A motor pinion drives a large ring gear on a robot's turntable, and fingers and loose leads must be kept off the pinion's free sides when the platform is removed for service. From the pinion's axis and its motor plate's top face, the pinion is 44 mm across and 35 high; the ring gear's axis lies at y −170, with a tip radius of 152 and teeth from z 18 to 34. Two M6 screws at (±44, −20) are available, four M5 heads 5 mm high sit on a 70 mm circle, and when fitted the platform turns at z 37 with a skirt of 210 mm inner radius about the ring gear's axis. Build 200 a year for light knocks only.

The ring gear covers one side of the pinion, so a U of sheet goes round the other three. Its top is open, and with the platform off a finger can reach the teeth and their mesh from above. The U alone is therefore not enough: the service instructions must have the robot switched off at its main switch before the platform is removed, and kept off until it is back. It is laser-cut from 1.5 mm DC01, folded and zinc plated.

The U is 62 mm wide inside, which leaves 9 mm beside the teeth. Its arms reach to y −18 and stop about 3 mm short of the ring gear's tips. The top is at z 35, 2 mm below the turning platform, and the back corners stay about 6 mm inside the skirt. It can't be lower: the pinion's teeth reach z 35, and walls that stopped at z 33 would leave their top 2 mm bare.

The walls start at z 6, above the M5 heads. Two feet fold outward at the front, where the M6 screws are. They reach partly under the ring gear. A foot with its screw head is only 7.5 mm high, but the upright that joins it to the wall is 14 mm high and passes 4 mm below the teeth. For the same reason the guard is fitted before the ring gear.

The model, in CadQuery:

```python
"""Pinion guard."""

import cadquery as cq

SKIN = 1.5
MOTOR_PLATE_HOLES = (88, 40)
CLEAR = {3: 3.4, 4: 4.5, 5: 5.5, 6: 6.6, 8: 9, 10: 11}
SIDES = (1, -1)

PINION_GUARD = (31, 30, 35, 18)  # half width, back, height, how far it reaches toward the ring gear

half, back, height, reach = PINION_GUARD
x, y = MOTOR_PLATE_HOLES[0] / 2, -MOTOR_PLATE_HOLES[1] / 2

# wall bent round three sides of the pinion
inside = (
    cq.Workplane("XY")
    .box(2 * half, back + reach, height - 6, centered=(True, False, False))
    .edges("|Z and >Y")
    .fillet(SKIN)
)
wall = (
    cq.Workplane("XY")
    .box(2 * (half + SKIN), back + reach + SKIN, height - 6, centered=(True, False, False))
    .edges("|Z and >Y")
    .fillet(2 * SKIN)
    .cut(inside)
    .translate((0, -reach, 6))
)

# bent foot, one on each side
foot_size = (x + 9 - half, 24, 14)
hollow = (
    cq.Workplane("XY")
    .box(*foot_size, centered=(False, True, False))
    .edges("|Y and <X and <Z")
    .fillet(SKIN)
    .translate((SKIN, 0, SKIN))
)
foot = (
    cq.Workplane("XY")
    .box(*foot_size, centered=(False, True, False))
    .edges("|Y and <X and <Z")
    .fillet(2 * SKIN)
    .cut(hollow)
    .translate((half, y + 4, 0))
)

holes = (
    cq.Workplane("XY")
    .pushPoints([(s * x, y) for s in SIDES])
    .circle(CLEAR[6] / 2)
    .extrude(height, both=True)
)

guard = wall.union(foot).union(foot.mirror("YZ")).cut(holes)

result = guard
```
